Datum: cylinder axis at mid-length; x along it, y to the back, z up.

- Job: under a small rodless air cylinder, keep the slider from rolling, line up the two end covers, and carry two position switches.
- Covers: flat undersides at z = -13, from x = ±45.5 to ±63 and from y = -11 to 14, less a 0.5 mm chamfer along the front and back edges. M2.5 cap screws, 5 mm long, at x = ±54, y = -6.5 and 3.5.
- M2 set screws in the covers at x = ±49.3, y = 0, are reached from below with the rail in place.
- Slider: plastic pads run 0.3 mm above the covers' underside plane, out to y = ±11. Load about 4 N.
- Switches: magnetic, 4 mm wide, 3.7 mm high, 22 mm long, at y = 10, set from below. Their magnet passes above. Their 2.7 mm leads drop out of the rail and run beneath it.
- Room: machine wall at y = 14; nothing below z = -24.
- Light weight matters. 10,000 a year, with other lengths to follow.

Other lengths will follow, so everything that can run lengthwise goes into one extrusion die, and a new length is only a new saw cut. Aluminium 6063-T6 also lets the magnet's field reach the switches.

The section is 24 x 6.5 mm. Its flat top squares the covers and stops the pads. At y = 10 an undercut groove, 4.2 mm wide behind a 3 mm throat, holds the switches; 1.5 mm of metal lies above it. The rest is a closed box with 1 mm walls and a 1.2 mm deck, which saves about 24 g over a solid bar.

Screws would crush a hollow section if they pulled on its floor. The 5 mm counterbores therefore go 5.3 mm up, and the heads bear on the deck, which leaves 3.8 mm of screw in the cover. Two 2.5 mm holes give access to the set screws. The rail is 125 mm long, 0.5 mm short of the covers at each end, and clear anodised.

The model, in CadQuery:

```python
"""Rail. Origin: on the underside at mid-length, 19.5 mm below the cylinder's axis."""

import cadquery as cq

STROKE = 50
LENGTH = 76 + STROKE
COVER_L = 17.5
COVER_FRONT = 11
COVER_BACK = 14
INNER_X = LENGTH / 2 - COVER_L  # the covers' inner faces
PORT_X = COVER_L - 9
LOCK_X = 3.8
RAIL_L, RAIL_W, RAIL_T, RAIL_CHAMFER = LENGTH - 1, 24, 6.5, 0.3
RAIL_Y = (COVER_BACK - COVER_FRONT) / 2
GROOVE_Y, GROOVE_W, GROOVE_DEPTH, THROAT_W, THROAT_H = 10, 4.2, 5, 3, 1  # for 4 mm switches
THROAT_R = 0.4  # where the leads leave the groove
RAIL_DECK, RAIL_WALL, RAIL_INNER_R = 1.2, 1, 0.5  # beside the groove the section is a closed box
SCREW_X = INNER_X + PORT_X
SCREW_YS = (-6.5, 3.5)
SCREW_HOLE_D, SCREW_CBORE_D, SCREW_CBORE_DEPTH = 2.7, 5, RAIL_T - RAIL_DECK  # the heads bear on the deck
ACCESS_D = 2.5  # the covers' set screws go in through the rail


def rail_body():
    shoulder = THROAT_H + (GROOVE_W - THROAT_W) / 2
    side = [(THROAT_W / 2, 0), (THROAT_W / 2, THROAT_H), (GROOVE_W / 2, shoulder), (GROOVE_W / 2, GROOVE_DEPTH)]
    groove = (
        cq.Workplane("YZ", origin=(0, GROOVE_Y, 0))
        .polyline(side + [(-y, z) for y, z in reversed(side)])
        .close()
        .extrude(RAIL_L / 2, both=True)
    )
    front, back = RAIL_Y - RAIL_W / 2 + RAIL_WALL, GROOVE_Y - GROOVE_W / 2 - RAIL_WALL
    cavity = (
        cq.Workplane("XY")
        .box(RAIL_L, back - front, RAIL_T - RAIL_WALL - RAIL_DECK, centered=(True, False, False))
        .edges("|X")
        .fillet(RAIL_INNER_R)
        .translate((0, front, RAIL_WALL))
    )
    throat_edges = cq.selectors.BoxSelector(
        (-1, GROOVE_Y - GROOVE_W / 2, -0.1), (1, GROOVE_Y + GROOVE_W / 2, 0.1)
    )
    return (
        cq.Workplane("XY")
        .box(RAIL_L, RAIL_W, RAIL_T, centered=(True, True, False))
        .translate((0, RAIL_Y, 0))
        .edges("|X")
        .chamfer(RAIL_CHAMFER)
        .cut(groove)
        .edges(throat_edges)
        .fillet(THROAT_R)
        .cut(cavity)
    )


SCREW_SPOTS = [(side * SCREW_X, y) for side in (-1, 1) for y in SCREW_YS]
LOCK_XS = [side * (INNER_X + LOCK_X) for side in (-1, 1)]

rail = (
    rail_body()
    .copyWorkplane(cq.Workplane("XY"))
    .pushPoints(SCREW_SPOTS)
    .circle(SCREW_CBORE_D / 2)
    .cutBlind(SCREW_CBORE_DEPTH)
    .copyWorkplane(cq.Workplane("XY"))
    .pushPoints(SCREW_SPOTS)
    .circle(SCREW_HOLE_D / 2)
    .cutBlind(RAIL_T)
    .copyWorkplane(cq.Workplane("XY"))
    .pushPoints([(x, 0) for x in LOCK_XS])
    .circle(ACCESS_D / 2)
    .cutBlind(RAIL_T)
)

result = rail
```
